- A knob on a grinder's feed box sets the feed rate by moving an upright toothed rod. This pinion, inside the box, joins the knob's shaft to the rod.
- The shaft is pushed in from outside through a 16 mm bearing bore. Inside, it steps down to 12 mm for its last 30.9 mm. Datum: that shoulder, which stands 0.1 mm beyond the bearing's end. A 4 mm hole for a pin crosses the shaft 6.9 mm beyond the shoulder.
- The rod is 20 mm in diameter. Its axis crosses 22.9 mm beyond the shoulder, 19 mm from the shaft's axis.
- The rod's teeth are module 1. Their pitch line is 12 mm from the shaft's axis, where they are 14 mm wide.
- The rod travels 67.8 mm, and the knob's scale allows less than one turn for it.
- Load: an estimated 5 N m by hand, against the end stop.
- 60 a year.

A pinion cut on the shaft could not pass the 16 mm bearing bore, so it is a separate part, slipped on inside the box and pinned.

The 12 mm to the pitch line calls for 24 teeth of module 1. One turn would move the rod 75.4 mm, so its 67.8 mm take 324 degrees and every setting has its own place on the scale.

The teeth are 18 mm wide and cover the full 14 mm of the rod's. At 5 N m they carry 5 / 0.012 = 417 N, which C45 takes without hardening.

The hub fills the 12.9 mm between shoulder and teeth. Its 20 mm diameter lies below the tooth roots at 21.5 mm, so the hob runs out freely over it. A 4 mm cross hole takes a spring pin 20 mm long, which ends flush. The blank is turned and its bore reamed before hobbing.

CAD program (CadQuery, mm):

```python
"""Rate pinion, about z. The shaft's shoulder lies at z = -62.1, and the shaft's thin end points to -z."""

from math import acos, atan2, cos, degrees, hypot, pi, radians, sin, tan
import cadquery as cq

LEAD_IN = 0.5
BACKLASH = 0.1
RATE_TEETH = 24


def polar(r, angle):
    return r * cos(radians(angle)), r * sin(radians(angle))


def led_bore(d, z0, z1):
    """A bore about z, with a lead-in at the ends."""
    r = d / 2
    return (
        cq.Workplane("XZ")
        .polyline([(0, z0), (r + LEAD_IN, z0), (r, z0 + LEAD_IN), (r, z1 - LEAD_IN), (r + LEAD_IN, z1), (0, z1)])
        .close()
        .revolve(360, (0, 0, 0), (0, 1, 0))
    )


def flank(module, teeth, backlash, reach=1, foot=1.25):
    """A 20 degree involute from foot to tip, as (radius, degrees from the middle of the tooth)."""
    pitch = module * teeth / 2
    base = pitch * cos(radians(20))
    low, high = max(base, pitch - foot * module), pitch + reach * module
    roll = lambda r: tan(acos(base / r)) - acos(base / r)
    half = pi / 2 / teeth - backlash / 4 / pitch + roll(pitch)
    return [(r, degrees(half - roll(r))) for r in (low, low + 0.4 * (high - low), high)]


def gear_outline(plane, module, teeth):
    """Draws a gear's outline with rounded roots and a tooth toward +x."""
    side, root = flank(module, teeth, BACKLASH * module, foot=0.88), module * (teeth / 2 - 1.25)
    step, neck = 360 / teeth, root + 0.37 * module
    land = step / 2 - degrees(0.12 * module / root)
    (low, low_a), (middle, middle_a), (tip, tip_a) = side

    # middle of the root's rounding, which leaves the root circle tangentially
    rounding = cq.Edge.makeTangentArc(
        cq.Vector(*polar(root, land)), cq.Vector(*polar(1, land - 90)), cq.Vector(*polar(neck, low_a))
    ).positionAt(0.5)
    bend, bend_a = hypot(rounding.x, rounding.y), degrees(atan2(rounding.y, rounding.x))

    gear = plane.moveTo(*polar(root, -land))
    for k in range(teeth):
        mid = k * step
        gear = (
            gear.threePointArc(polar(bend, mid - bend_a), polar(neck, mid - low_a))
            .lineTo(*polar(low, mid - low_a))
            .threePointArc(polar(middle, mid - middle_a), polar(tip, mid - tip_a))
            .threePointArc(polar(tip, mid), polar(tip, mid + tip_a))
            .threePointArc(polar(middle, mid + middle_a), polar(low, mid + low_a))
            .lineTo(*polar(neck, mid + low_a))
            .threePointArc(polar(bend, mid + bend_a), polar(root, mid + land))
            .lineTo(*polar(root, mid + step - land))
        )
    return gear.close()


pinion = gear_outline(cq.Workplane("XY", origin=(0, 0, -93)), 1, RATE_TEETH).extrude(18)
pinion = pinion.union(cq.Workplane("XY", origin=(0, 0, -75)).circle(10).extrude(12.9))
pinion = pinion.cut(led_bore(12, -93, -62.1))
pinion = pinion.cut(cq.Workplane("YZ", origin=(0, 0, -69)).circle(2).extrude(11, both=True))

result = pinion
```
